This end piece closes a sealed servo motor and carries the shaft's rear bearing and the encoder. z runs from the motor's mounting face toward the encoder; angles run from +X toward +Y.

- Housing: bore 90, end face z 118, M5 threads on a 104 circle at ±30° and 180 ± 30°.
- Bearing: 42 × 12, z 126.5 to 138.5, held by a plate with M3 threads on a 56 circle at 0, 120 and 240°.
- Encoder base: seat z 141, pilot 36, M3 clearance holes on a 54 circle at 60, 180 and 290°.
- Cover: bore 74, face z 131.5, M4 clearance holes on a 90 circle from 40°, every 90°.
- O-rings of 1.5 cord at both bores; IP65.
- Stay 3 mm from live copper, 78 across, up to z 115.7.
- Mounting bolts with 13 mm heads, at ±40.7 in X and Y, are tightened from behind.
- Bearing load: 203 N across, 296 N toward the encoder.
- 10,000 a year.

Two bores, two sealed joints and four screw patterns in one piece suit a die casting in A380, turned from both sides where it fits.

- Each joint gets a spigot 4.5 long with 0.04 of play. Its groove's floor lies 1.15 from the bore that it seals, which squeezes the 1.5 cord by 23 %.
- The bearing sits in a boss with a wall of at least 3.5, against a shoulder of 36 bore that takes the 296 N. The same bore pilots the encoder.
- The retaining plate's seat lies at z 126.7. The bearing ring stands 0.2 proud of it, so the plate presses on the ring and not on the casting.
- The front spigot is hollow, about 84 inside, which keeps 3 mm from the copper.
- The plate toward the housing is 5.5 thick. Behind it the body steps in to an octagon, which leaves 8 mm from each mounting bolt's axis for its head.
- The hollow's floor is 3 thick, to save metal.

CAD program (FreeCAD, mm):

```python
"""Rear bracket."""

import math
import FreeCAD as App
import Part
from FreeCAD import Vector

STOCK = 0.5  # on the machined faces of die castings
LEAD_IN = 0.5
DRAFT, CORE_DRAFT, LONG_DRAFT = 1.5, 3, 0.5
FLANGE = 100
FLANGE_T = 10
FRAME_L = 118
SIDE = 50
CROWN_R = 140
RELIEF, RELIEF_R = 32, 8.5  # the housing's corner reliefs, at its flange; the plate's corners follow them, clear of the mounting bolts
ROOT_R = 0.7
EDGE_R = 0.8
PLATE_END, PLATE_CROWN, BRACKET_END, SEAM, COVER_SEAM = 123.5, 49.3, 131.5, 0.6, 0.2  # a bevel toward the frame, a step toward the cover
OCTAGON_X, OCTAGON_Y, OCTAGON_DIAGONAL, OCTAGON_R = 42.5, 41.5, 49, 4  # from the axis, at the cover's seam
BLOCK_W, BLOCK_END = 38, 131
BLOCK_POCKET, BLOCK_POCKET_X = (3.6, 27), 45.6
BRACKET_SCREW_CIRCLE, BRACKET_SCREW_ANGLE, HEAD_POCKET = 104, 30, 10.4
SPIGOT_L, SPIGOT_BORE, BRACKET_ROOM_D, BRACKET_WALL = 4.5, 84, 82.5, 3
BRACKET_LEDGE = 121  # where its hollow narrows; the bracket stays 3 and more from live metal (IEC 60664-1, 4 kV)
REAR_BOSS_D, REAR_BOSS_END, SHOULDER_D, POST_D = 49, 141, 36, 7
RETAINER_CIRCLE, RETAINER_SEAT = 56, 133.5
BASE_CIRCLE, BASE_SCREW_ANGLES = 54, (60, 180, 290)  # uneven, so that the encoder base goes on one way only
COVER_SCREW_CIRCLE = 90
COVER_SCREW_ANGLE = 40
COVER_BORE = 74
COVER_SPIGOT_L = 4.5
STATOR_D = 90
REAR_BEARING, REAR_BEARING_Z = (20, 42, 12), 126.5  # 6004
REAR_BEARING_END = REAR_BEARING_Z + REAR_BEARING[2]
RETAINER_FACE = REAR_BEARING_Z + 0.2  # even the narrowest rear bearing (ISO 492) stands proud of it, so that the retainer clamps the ring
CORD_GROOVE_W = 2.1
CORD_GROOVE_DEEP = 1.15
SPIGOT_PLAY = 0.04
THREADS = {3: (2.5, 0.5, 3.4), 4: (3.3, 0.7, 4.5), 5: (4.2, 0.8, 5.5)}
COVER_TAP = (9.5, 11.2)
BASE_TAP = (7, 8.5)
AXIS = Vector(0, 0, 1)


def polar(radius, angle):
    return radius * math.cos(math.radians(angle)), radius * math.sin(math.radians(angle))


def circle_of(diameter, count, start):
    return [polar(diameter / 2, start + 360 / count * k) for k in range(count)]


def lean(depth, angle):
    """How far a wall of that depth leans at that draft."""
    return depth * math.tan(math.radians(angle))


BRACKET_SCREWS = [polar(BRACKET_SCREW_CIRCLE / 2, side + way * BRACKET_SCREW_ANGLE) for side in (0, 180) for way in (1, -1)]
COVER_SCREWS = circle_of(COVER_SCREW_CIRCLE, 4, COVER_SCREW_ANGLE)
RETAINER_SCREWS = circle_of(RETAINER_CIRCLE, 3, 0)
BASE_SCREWS = [polar(BASE_CIRCLE / 2, angle) for angle in BASE_SCREW_ANGLES]


def turned(*outline):
    """A body of revolution about Z, from (diameter, z) points."""
    points = [Vector(d / 2, 0, z) for d, z in outline]
    return Part.Face(Part.makePolygon(points + points[:1])).revolve(Vector(0, 0, 0), AXIS, 360)


def tapped_hole(size, depths):
    """A blind tapped hole down from z = 0, with the drill's point."""
    drill, (thread, drilled) = THREADS[size][0], depths
    return turned((0, 0), (size, 0), (size, -thread), (drill, -thread), (drill, -drilled), (0, -drilled - lean(drill / 2, 20)))


def wire_of(z, arcs):
    """A closed wire at z, of arcs (x, y, radius, from angle, to angle) joined by straight lines."""
    bows = []
    for x, y, radius, start, end in arcs:
        points = [polar(radius, angle) for angle in (start, (start + end) / 2, end)]
        bows.append([Vector(x + dx, y + dy, z) for dx, dy in points])
    edges = []
    for bow, following in zip(bows, bows[1:] + bows[:1]):
        edges.append(Part.Arc(*bow).toShape())
        if bow[2].distanceToPoint(following[0]) > 1e-5:
            edges.append(Part.LineSegment(bow[2], following[0]).toShape())
    return Part.Wire(edges)


def twice(half):
    """Those arcs, and again half a turn further."""
    return half + [(-x, -y, radius, start + 180, end + 180) for x, y, radius, start, end in half]


def loft(low, high):
    return Part.makeLoft([low, high], True, True)


def plate_outline(z, inset=0.0):
    """The frame's crowned outline, less the corner reliefs."""
    relief = RELIEF - lean(FRAME_L - FLANGE_T, LONG_DRAFT) + 0.3
    corner, crown_y = 2 * EDGE_R, PLATE_CROWN - CROWN_R
    r, hollow_r = corner - inset, RELIEF_R + inset
    side_x, side_y = SIDE - corner, relief - corner
    hollow = relief + RELIEF_R
    x = relief - corner
    rise = math.sqrt((CROWN_R - corner) ** 2 - x ** 2)
    y, a = crown_y + rise, math.degrees(math.atan2(rise, x))
    return wire_of(z, twice([
        (side_x, side_y, r, 0, 90),
        (hollow, hollow, hollow_r, 270, 180),
        (x, y, r, 0, a),
        (0, crown_y, CROWN_R - inset, a, 180 - a),
        (-x, y, r, 180 - a, 180),
        (-hollow, hollow, hollow_r, 0, -90),
        (-side_x, side_y, r, 90, 180),
    ]))


def octagon(z, grow=0.0):
    """The outline that bracket and cover share at their seam."""
    x, y, r = OCTAGON_X - OCTAGON_R, OCTAGON_Y - OCTAGON_R, OCTAGON_R + grow
    diagonal = (OCTAGON_DIAGONAL - OCTAGON_R) * math.sqrt(2)
    return wire_of(z, twice([
        (x, diagonal - x, r, 0, 45),
        (diagonal - y, y, r, 45, 90),
        (y - diagonal, y, r, 90, 135),
        (-x, diagonal - x, r, 135, 180),
    ]))


def rounded_rectangle(z, length, width, radius, inset=0.0):
    x, y, r = length / 2 - radius, width / 2 - radius, radius - inset
    return wire_of(z, twice([(x, y, r, 0, 90), (-x, y, r, 90, 180)]))


def room_outline(z, inset=0.0):
    """A circle with two flats, and rounded corners between them."""
    radius, flat, corner = BRACKET_ROOM_D / 2, OCTAGON_Y - (BRACKET_WALL + 1) / 2, 10
    y = flat - corner
    x = math.sqrt((radius - corner) ** 2 - y ** 2)
    a = math.degrees(math.atan2(y, x))
    return wire_of(z, twice([
        (0, 0, radius - inset, -a, a),
        (x, y, corner - inset, a, 90),
        (-x, y, corner - inset, 90, 180 - a),
    ]))


def boss_outline(z, inset=0.0):
    """The bearing's boss with the posts of the encoder base."""
    notch = 0.005  # radius at the foot of the notches between boss and posts; it grows with the draft
    boss, post, across = REAR_BOSS_D / 2 + 0.3, POST_D / 2 + 0.3, BASE_CIRCLE / 2
    a, b = boss + notch, post + notch
    turn = math.degrees(math.acos((a ** 2 + across ** 2 - b ** 2) / (2 * a * across)))
    x, y = polar(a, turn)
    open_angle = math.degrees(math.atan2(y, x - across))
    arcs = []
    for angle, following in zip(BASE_SCREW_ANGLES, BASE_SCREW_ANGLES[1:] + (BASE_SCREW_ANGLES[0] + 360,)):
        arcs += [
            (*polar(a, angle - turn), notch + inset, angle - turn + 180, angle - open_angle + 180),
            (*polar(across, angle), post - inset, angle - open_angle, angle + open_angle),
            (*polar(a, angle + turn), notch + inset, angle + open_angle + 180, angle + turn + 180),
            (0, 0, boss - inset, angle + turn, following - turn),
        ]
    return wire_of(z, arcs)


def root_blend(floor, z):
    """The blend round the foot of the octagon's wall, as far as it lies on the floor, a face at z."""
    grow = COVER_SEAM + lean(BRACKET_END - z, DRAFT)
    wall = loft(octagon(z - ROOT_R, grow), octagon(z + 2 * ROOT_R, grow - lean(3 * ROOT_R, DRAFT)))
    level = z - 0.02
    blend = wall.fuse(Part.makeCylinder(FLANGE, ROOT_R, Vector(0, 0, level - ROOT_R))).removeSplitter()
    foot = [e for e in blend.Edges if abs(e.CenterOfMass.z - level) < 0.001 and e.Length < FLANGE]
    blend = blend.makeFillet(ROOT_R, foot)
    return blend.common(floor.translated(Vector(0, 0, -ROOT_R / 2)).extrude(Vector(0, 0, 2 * ROOT_R)))


def bracket_room():
    """The hollow toward the stator, round the bearing's boss and the retainer's seat."""
    floor, nose = BRACKET_END - BRACKET_WALL, FRAME_L - SPIGOT_L - STOCK
    seat, bore = RETAINER_FACE - STOCK, REAR_BEARING[1] - STOCK
    room = loft(room_outline(BRACKET_LEDGE), room_outline(floor, lean(floor - BRACKET_LEDGE, CORE_DRAFT)))
    room = room.makeFillet(1, [e for e in room.Edges if e.CenterOfMass.z > floor - 0.01])
    room = room.cut(turned((0, seat), (RETAINER_CIRCLE + POST_D + 1, seat), (RETAINER_CIRCLE + 2 * POST_D - 1, floor), (0, floor)))
    core = turned((0, nose), (SPIGOT_BORE + 0.4, nose), (SPIGOT_BORE - 0.4, BRACKET_LEDGE), (bore, BRACKET_LEDGE),
                  (bore, seat), (bore - 1, REAR_BEARING_END - STOCK), (SHOULDER_D - STOCK, REAR_BEARING_END - STOCK),
                  (SHOULDER_D - 2 * STOCK, REAR_BOSS_END + STOCK), (0, REAR_BOSS_END + STOCK))
    return room.fuse(core).removeSplitter()


def bracket_casting():
    parting, face, back = FRAME_L + SEAM, FRAME_L - STOCK, BRACKET_END + STOCK
    # Plate, to the frame's outline, with a bevel at the seam
    plate = loft(plate_outline(parting), plate_outline(PLATE_END, lean(PLATE_END - parting, 2)))
    plate = plate.makeFillet(0.6, [e for e in plate.Edges if e.CenterOfMass.z > PLATE_END - 0.01])
    plate_top = max(plate.Faces, key=lambda f: f.CenterOfMass.z)
    bevel = loft(plate_outline(parting), plate_outline(face, lean(parting - face, 40)))
    # Octagon and side blocks, less room for the screws' heads
    grow = COVER_SEAM + lean(BRACKET_END - parting, DRAFT)
    step = loft(octagon(parting, grow), octagon(back, grow - lean(back - parting, DRAFT)))
    block = loft(rounded_rectangle(parting, FLANGE, BLOCK_W + 0.8, 1.2),
                 rounded_rectangle(BLOCK_END, FLANGE, BLOCK_W + 0.8, 1.2, lean(BLOCK_END - parting, 2)))
    block = block.makeFillet(0.6, [e for e in block.Edges if e.CenterOfMass.z > BLOCK_END - 0.01])
    step = step.fuse(block).removeSplitter()
    step = step.fuse(root_blend(plate_top, PLATE_END)).removeSplitter()
    deep = back + 1 - PLATE_END
    pockets = [Part.makeCone(HEAD_POCKET / 2 - lean(deep, 2), HEAD_POCKET / 2, deep, Vector(x, y, PLATE_END))
               for x, y in BRACKET_SCREWS[:2]]
    pocket = loft(rounded_rectangle(PLATE_END, *BLOCK_POCKET, 1.2, lean(back - PLATE_END, CORE_DRAFT)),
                  rounded_rectangle(back, *BLOCK_POCKET, 1.2))
    pockets.append(pocket.translated(Vector(BLOCK_POCKET_X, 0, 0)))
    step = step.cut(pockets + [p.rotated(Vector(0, 0, 0), AXIS, 180) for p in pockets])
    # Spigots, bearing boss and screw posts
    nose, tail, top = FRAME_L - SPIGOT_L - STOCK, BRACKET_END + COVER_SPIGOT_L + STOCK, REAR_BOSS_END + STOCK
    frame_spigot = turned((0, nose), (STATOR_D + STOCK, nose), (STATOR_D + 2 * STOCK, face), (0, face))
    cover_spigot = turned((COVER_BORE + 2 * STOCK, back), (COVER_BORE + STOCK, tail), (COVER_BORE - 6, tail), (COVER_BORE - 6.6, back))
    boss = loft(boss_outline(back), boss_outline(top, lean(top - back, 2)))
    post_r, post_l = POST_D / 2 + 0.3, RETAINER_SEAT - back
    post = Part.makeCone(post_r, post_r - lean(post_l, CORE_DRAFT), post_l, Vector(-RETAINER_CIRCLE / 2, 0, back))
    posts = [post.rotated(Vector(0, 0, 0), AXIS, angle) for angle in (60, 180, 300)]
    bracket = plate.fuse(bevel).removeSplitter()
    bracket = bracket.fuse(step).removeSplitter()
    bracket = bracket.fuse([frame_spigot, cover_spigot, boss] + posts).removeSplitter()
    return bracket.cut(bracket_room())


def spigot_outline(diameter, root, way, length):
    """(diameter, z) points of a spigot with an O-ring groove, from its root to its nose."""
    floor, near = diameter - 2 * CORD_GROOVE_DEEP, (length - CORD_GROOVE_W) / 2
    d = diameter - SPIGOT_PLAY
    points = [(d, 0), (d, near), (floor, near), (floor, near + CORD_GROOVE_W), (d, near + CORD_GROOVE_W), (d, length - LEAD_IN),
              (d - 2 * LEAD_IN, length)]
    return [(across, root + way * along) for across, along in points]


def make_rear_bracket():
    bearing, far, nose, tail = REAR_BEARING[1], 2 * FLANGE, FRAME_L - SPIGOT_L, BRACKET_END + COVER_SPIGOT_L
    bracket = bracket_casting()
    # Toward the frame: face, spigot, the retainer's seat, bearing bore and shoulder
    bracket = bracket.cut(turned((far, FRAME_L), *spigot_outline(STATOR_D, FRAME_L, -1, SPIGOT_L), (0, nose), (0, nose - 1), (far, nose - 1)))
    bracket = bracket.cut(turned(
        (0, nose), (RETAINER_CIRCLE + 2 * POST_D, nose), (RETAINER_CIRCLE + 2 * POST_D, RETAINER_FACE),
        (bearing + 2 * LEAD_IN, RETAINER_FACE), (bearing, RETAINER_FACE + LEAD_IN), (bearing, REAR_BEARING_END),
        (SHOULDER_D, REAR_BEARING_END), (SHOULDER_D, REAR_BOSS_END + 1), (0, REAR_BOSS_END + 1)))
    # Toward the cover: face, spigot and the encoder's seat
    bracket = bracket.cut(turned(
        (far, BRACKET_END), *spigot_outline(COVER_BORE, BRACKET_END, 1, COVER_SPIGOT_L), (COVER_BORE - 8, tail),
        (COVER_BORE - 8, REAR_BOSS_END), (SHOULDER_D + 2 * LEAD_IN, REAR_BOSS_END), (SHOULDER_D, REAR_BOSS_END - LEAD_IN),
        (SHOULDER_D, REAR_BOSS_END + 1), (far, REAR_BOSS_END + 1)))
    holes = [Part.makeCylinder(THREADS[5][2] / 2, 20, Vector(x, y, PLATE_END - 10)) for x, y in BRACKET_SCREWS]
    holes += [Part.makeCylinder(THREADS[3][2] / 2, 20, Vector(x, y, RETAINER_SEAT - 10)) for x, y in RETAINER_SCREWS]
    holes += [tapped_hole(4, COVER_TAP).translated(Vector(x, y, BRACKET_END)) for x, y in COVER_SCREWS]
    holes += [tapped_hole(3, BASE_TAP).translated(Vector(x, y, REAR_BOSS_END)) for x, y in BASE_SCREWS]
    return bracket.cut(holes).removeSplitter()


result = make_rear_bracket()
Part.show(result)
```
